- 60 a year, two to a mast: the rails that a hoist climbs on.
- Datum: the mast's middle plane, and the top of its foot plate.
- The mast's side plate, 10 mm thick with its outer face at 140 mm, meets the rail's rear face edge-on along the whole height.
- A web plate between the two side plates stands 26 mm behind the rail.
- Hoist rollers, 52 mm in diameter, run on the front and rear faces between 146 and 170 mm from the middle. They are set to the rail by eccentrics. Each presses with up to 7.5 kN.
- Sliding pads guide the hoist sideways on the rail's outer edge, at 170 mm.
- The space within 50 mm of the middle belongs to a gear rack and pinion.
- The rail starts on the foot plate and ends at 1,092 mm, where the rail of a folding section butts on it and the rollers run across.
- Wet and gritty. The finished mast is too large for the shop's mill.

Since nothing can be milled after welding, the running faces must be good as bought. I take bright flat bar in S355, 80 × 15 mm to h11, and saw it to 1,092 mm. Square ends matter: the next rail bears on the upper one.

The bar reaches from 90 to 170 mm. That puts 30 mm outside the mast's side plate for the rear rollers, and 40 mm inside it for a weld on both sides of the plate. The outer weld has only the 6 mm between the plate and the rollers' track, so its leg is 5 mm at most. Each bar is welded to its side plate before the web goes in; after that no torch reaches the inner weld.

A roller presses 18 mm outside the plate's face: 7.5 kN × 18 mm = 135 N m. Spread over about 60 mm of length, a 15 mm bar sees 135,000 / 2,250 = 60 MPa. At the upper end, where the rollers cross, there is bar on one side only: about 30 mm carries the load, and the stress is 135,000 / 1,125 = 120 MPa, a third of the steel's yield point. The 15 mm edge also gives the side pads their track. There are no holes, so nothing interrupts rollers or pads.

CAD program (CadQuery, mm):

```python
"""Mast bar, drawn lying down: x runs up the mast from the foot plate, y = 0 is the bar's own middle, 130 mm from the mast's, and z = 0 is the rear face."""

import cadquery as cq

BED_TOP = 330
MAST_TOP = 1442
FOOT_T = 20
MAST_LOW = BED_TOP + FOOT_T
BAR_T, BAR_IN, BAR_OUT = 15, 90, 170  # bright bar h11

length = MAST_TOP - MAST_LOW

result = cq.Workplane("XY").box(length, BAR_OUT - BAR_IN, BAR_T, centered=(False, True, False))
```
